We need the blue front of a 16 A, 200 to 250 V industrial plug to IEC 60309-2: 60,000 a year. Take the mouth as zero.

The socket accepts 42.9 to 43.5 mm outside, damp or dry, and wants a clear bore of 38 mm, 37 deep. It also needs a key at 6 o'clock, 5.6 wide and 3 high. The socket's face stops the plug at 36.

A pin carrier comes in from behind. It is 28.8 mm across from 37 to 39 and 31.8 from 39 to 40.5, with a notch at 6 o'clock, 3.2 wide and 1.2 deep, that has to set its angle. The pins pull it forward with 150 N in all.

Two PVC mouldings are then shot onto the back, the soft outer one from 39 and a rigid one from 44, which also fills the inside from 40.5, behind the carrier. Both must hold against 150 N and keep out splashes. The carrier's wiring starts behind 49. Whatever surrounds live pins must resist the glow wire.

The shroud is of a toughened blue PBT in a V0 grade, which meets the call for flame resistance. PA6 in a V0 grade is tough and meets it too. But it grows by some 0.7% in ordinary air, and by 2% or more when soaked. At 43.1 ± 0.2 mm, the largest would reach 43.6 mm in the first case and over 44 in the second, and the socket stops at 43.5. PBT grows by under 0.1% and stays below 43.4. We ask the carrier's designer for the same PBT, at the same size: in nylon its 31.8 mm would grow to 32.0 in ordinary air and 32.4 when soaked, and sit tight in the 32 mm spigot. Two jaws form the outside, which lets the mating diameter do without draft. The bore opens from 38 to 38.6 mm towards the mouth.

At 36 a 50 mm collar meets the socket's face. It is cored from behind to a face 3 mm thick and a 2.2 mm rim, and the soft PVC fills the hollow.

The carrier stops on a web with a 29 mm hole. Some 100 mm² bear the pins' 150 N, at 1.5 MPa. A rib 3 mm wide and 1.2 high fits the notch.

PVC will not bond to PBT, nor to nylon. The spigot, 38 mm outside and 32 inside, therefore has two unbroken grooves, 2 wide and 1.2 deep, one for each moulding to shrink into.

CAD program (FreeCAD, mm):

```python
"""Shroud."""

from math import radians, tan

import FreeCAD as App
import Part
from FreeCAD import Vector

DRAFT = 0.5
PLAY = 0.1
CHAMFER = 0.3
SHROUD_D, SHROUD_BORE, SHROUD_DEPTH = 43.1, 38, 37  # for toughened PBT V0: nylon would swell past the socket's 43.5
COLLAR_D, COLLAR_X, COLLAR_END = 50, 36, 41
KEY_W, KEY_TOP = 5.6, 24.5
KEY_L = 8
WALL, WEB_END, FLOOR_D, SPIGOT_BORE, SPIGOT_D, SPIGOT_END = 2.2, 39, 29, 32, 38, 49
GROOVES, GROOVE_W, GROOVE_DEPTH = (COLLAR_END, 45), 2, 1.2  # the soft PVC shrinks into the first, the rigid PVC into the second
FLOOR_END = 40.5
NOTCH_W = 3
NOTCH_DEPTH = 1.2
LEAN = tan(radians(DRAFT))


def turned(*corners):
    """A solid of revolution about x, from corners (x, radius)."""
    points = [Vector(x, radius, 0) for x, radius in corners]
    profile = Part.Face(Part.makePolygon(points + points[:1]))
    return profile.revolve(Vector(0, 0, 0), Vector(1, 0, 0), 360)


def shroud_outside():
    body = turned((0, 0), (0, SHROUD_D / 2), (COLLAR_X, SHROUD_D / 2), (COLLAR_X + PLAY, COLLAR_D / 2 - PLAY), (COLLAR_END, COLLAR_D / 2), (COLLAR_END, 0))
    rims = [
        edge
        for edge in body.Edges
        if isinstance(edge.Curve, Part.Circle)
        and any(abs(edge.Curve.Center.x - x) < 1e-4 for x in (0, COLLAR_X + PLAY))
    ]
    return body.makeChamfer(CHAMFER, rims)


def collar_recess():
    return turned((WEB_END, 0), (WEB_END, COLLAR_D / 2 - WALL - PLAY), (COLLAR_END, COLLAR_D / 2 - WALL), (COLLAR_END, 0))


def spigot_outside():
    """The spigot, with two ring grooves that lock and seal the two shots."""
    rib = SPIGOT_D / 2
    root = rib - GROOVE_DEPTH
    grooves = [corner for x in GROOVES for corner in ((x, rib), (x + PLAY, root), (x + GROOVE_W - PLAY, root), (x + GROOVE_W, rib))]
    return turned((WEB_END, 0), (WEB_END, rib + PLAY), *grooves, (SPIGOT_END, rib), (SPIGOT_END, 0))


def spigot_inside():
    return turned((WEB_END, 0), (WEB_END, SPIGOT_BORE / 2), (FLOOR_END, SPIGOT_BORE / 2), (SPIGOT_END, SPIGOT_BORE / 2 + CHAMFER), (SPIGOT_END, 0))


def notch():
    """The rib in the spigot that sets the earth pin beside the key."""
    corner = Vector(WEB_END, -NOTCH_W / 2, -SPIGOT_BORE / 2 - NOTCH_DEPTH)
    return Part.makeBox(FLOOR_END - WEB_END, NOTCH_W, 2 * NOTCH_DEPTH, corner)


key = turned((0, 0), (0, KEY_W / 2), (KEY_L - WALL, KEY_W / 2), (KEY_L, 0)).translated(Vector(0, 0, KEY_W / 2 - KEY_TOP))
bore = turned((0, 0), (0, SHROUD_BORE / 2 + SHROUD_DEPTH * LEAN), (SHROUD_DEPTH, SHROUD_BORE / 2), (SHROUD_DEPTH, FLOOR_D / 2),
              (WEB_END, FLOOR_D / 2), (WEB_END, 0))

result = (
    shroud_outside()
    .cut(collar_recess())
    .fuse(spigot_outside())
    .fuse(key)
    .cut(bore)
    .cut(spigot_inside())
    .fuse(notch())
    .removeSplitter()
)
Part.show(result)
```
